An under-vine weeding blade hangs from a folded 8 mm steel bracket, a level shelf joined to an upright, and the fold needs stiffening on each side of the motor. In mm, x is outward from the vine row and z up from the ground. The shelf's top is at z 290, the upright's near face at x 426, and the fold's inner radius is 18. The upright ends at z 405. The blade's drive axis is at x 342; its motor, 130 mm across, stands on the shelf, and a sheet guard begins 76 mm to either side of that axis and slants inward from x 298. When a stump meets the blade at mid-length, 3.0 kN acts in any level direction, 276 mm below the shelf's top, before a pin shears. 240 a year, in mud.

Square to the upright, the stump load tilts the shelf with 3.0 × 0.276 = 0.83 kN m, or 0.41 kN m for each side. I weld in a flat gusset of 8 mm S355, laser-cut, the same thickness as the bracket.

Its depth follows the need for stiffness toward the upright: 15 mm at the free end, 51 mm beside the drive axis, about 106 mm near the fold. Beside the axis, without counting the shelf's help, it sees 0.41 × 10⁶ / 3,440 = 119 MPa.

Between the motor's 65 mm radius and the guard at 76 mm there is room for just this plate. It lies against the guard and clears the motor by 3 mm. A fillet along its foot doesn't: the guard covers the outer side, and a 5 mm fillet on the inner side would run 2 mm into the motor. Broken off beside the motor, it would leave 18 mm at the free end, too short to count, and a fillet on one side only is bent open at its root. So the foot must be bevelled on both sides after cutting and welded through from x 302 to 404 before the guard goes in, then ground flush toward the guard and to 1 mm or less toward the motor. That weld is 102 mm long and 8 mm thick, and sees 0.41 × 10⁶ / (8 × 102² / 6) = 30 MPa.

The corner is cut off by 22 mm each way, so it passes the 18 mm fold radius and the welds end before the bend. The top stops at z 400, below the upright's edge.

CAD program (CadQuery, mm):

```python
"""Blade gusset, drawn flat: x is the brief's x, y is the brief's z, and the thickness lies about z = 0."""

import cadquery as cq

RAIL_X = (434, 500)
RAIL_Z = 365
SHELF_TOP = 290
SHELF_T = 8

upright, top = RAIL_X[0] - SHELF_T, RAIL_Z + 35

result = (
    cq.Workplane("XY")
    .polyline([
        (302, SHELF_TOP),
        (upright - 22, SHELF_TOP),
        (upright, SHELF_TOP + 22),
        (upright, top),
        (upright - 18, top),
        (302, SHELF_TOP + 15),
    ])
    .close()
    .extrude(SHELF_T / 2, both=True)
)
```
